A 5.9 kg bench pump is carried in one hand by this handle, which must bear a 110 N lift, about twice the weight. Measure from the centre of the head flange, on its underside, with x forward: flange and head are 107.5 mm square, and a neck of 49.3 mm radius holds the flange 8 mm above the housing roof. Two M5 screws at x = -40.5, y = ±40.5 mm come down through head and flange and end 7 mm below it; the handle must give them their hold, 0.44 MPa × π × 44² / 4 = 670 N each. Two regulator knobs spread over y = ±42 mm, reach back to x = -23 mm and stand 98 mm high, and the fingers must fit behind them. The bay leaves 130 mm above the flange's underside, and 10,000 handles are needed a year.

One strap of S355, 19 × 2.28 mm, is ribbed, pierced and blanked in a die and then bent, which suits 10,000 a year. Taken as a plain beam, the grip sees 110 × 113 / 4 / (19 × 2.28² / 6) = 190 MPa, well under the steel's 355 MPa. A 2.5 mm rib stiffens it further and rises away from the fingers.

The tabs turn in under the flange, so a lift presses them against it. Each has a 6.4 mm hole for a clinch nut on its underside, and the head screw squeezes the tab between nut and flange. The tabs' inner corners are rounded to 6.2 mm; left square, the front ones would run into the neck.

The legs pass the head with 1.5 mm to spare. They lean back 13°, which puts the grip about 31 mm behind the knobs; upright, it would leave 12 mm, too little for fingers. The lower bends run aslant across the strap, so the legs lean without a twist. Powder coating stops short of the tabs, so no soft layer is clamped under the head screws.

The part in CadQuery (millimetres):

```python
"""Handle. About the middle between the feet of its legs."""

from math import cos, pi, radians, tan
import cadquery as cq

BOLT = 40.5
STRAP_W, STRAP_T, STRAP_Y, STRAP_X, STRAP_LEAN, STRAP_LEG = 19, 2.28, 55.2, -45, 13, 86
GRIP_RIB, TAB_R, BEND_K, CLINCH_HOLE = (80, 5, 2.5, 2), 7.2, 0.38, 6.4
BEND_ARC = pi / 2 * STRAP_T * (1 + BEND_K)


def slope(degrees):
    return tan(radians(degrees))


def handle_tab():
    """The corners of a tab under the flange, from the foot of its leg."""
    root, half, y = BEND_ARC * slope(STRAP_LEAN), STRAP_W / 2 / cos(radians(STRAP_LEAN)), STRAP_Y - STRAP_T
    return [(root - half, y), (-BOLT - STRAP_X - TAB_R, BOLT - TAB_R), (-BOLT - STRAP_X + TAB_R, BOLT - TAB_R), (root + half, y)]


t, (long, wide, high, corner) = STRAP_T, GRIP_RIB
rib_sections = [
    cq.Sketch()
    .rect(wide + 2 * z, long + 2 * z)
    .vertices()
    .fillet(corner + z)
    .moved(cq.Location((0, 0, high - z)))
    for z in (0, high)
]
rib = cq.Workplane("XY").placeSketch(*rib_sections).loft()

inside = cq.Workplane("XY").box(2 * STRAP_W, 2 * STRAP_Y, 2 * (STRAP_LEG + t)).edges("|X").fillet(t)
bow = (
    cq.Workplane("XY")
    .box(STRAP_W, 2 * (STRAP_Y + t), 2 * (STRAP_LEG + 2 * t))
    .edges("|X")
    .fillet(2 * t)
    .cut(inside)
    .union(rib.translate((0, 0, STRAP_LEG + 2 * t)))
    .cut(rib.translate((0, 0, STRAP_LEG + t)))
)

# the bend runs aslant across the strap
strap = cq.Sketch().push([(0, 1.5 * t)]).rect(STRAP_W / cos(radians(STRAP_LEAN)), t)
bend_sections = [
    strap.moved(cq.Location((k / 4 * BEND_ARC * slope(STRAP_LEAN), STRAP_Y - t, 0), (-22.5 * k, 0, 0)))
    for k in range(5)
]
bend = cq.Workplane("XY").placeSketch(*bend_sections).loft()

corners = handle_tab()
tab = (
    cq.Sketch()
    .polygon([*corners, corners[0]])
    .vertices("<Y")
    .fillet(TAB_R - 1)
    .reset()
    .push([(-BOLT - STRAP_X, BOLT)])  # for the clinch nut of a rear head screw
    .circle(CLINCH_HOLE / 2, mode="s")
)
foot = cq.Workplane("XY", origin=(0, 0, -2 * t)).placeSketch(tab).extrude(t).union(bend)

above = cq.Workplane("XY").box(4 * STRAP_LEG, 4 * STRAP_LEG, 4 * STRAP_LEG, centered=(True, True, False))
handle = (
    bow.rotate((0, 0, 0), (0, 1, 0), -STRAP_LEAN)
    .intersect(above)
    .union(foot)
    .union(foot.mirror("XZ", (0, 0, 0)))
)

result = handle
```
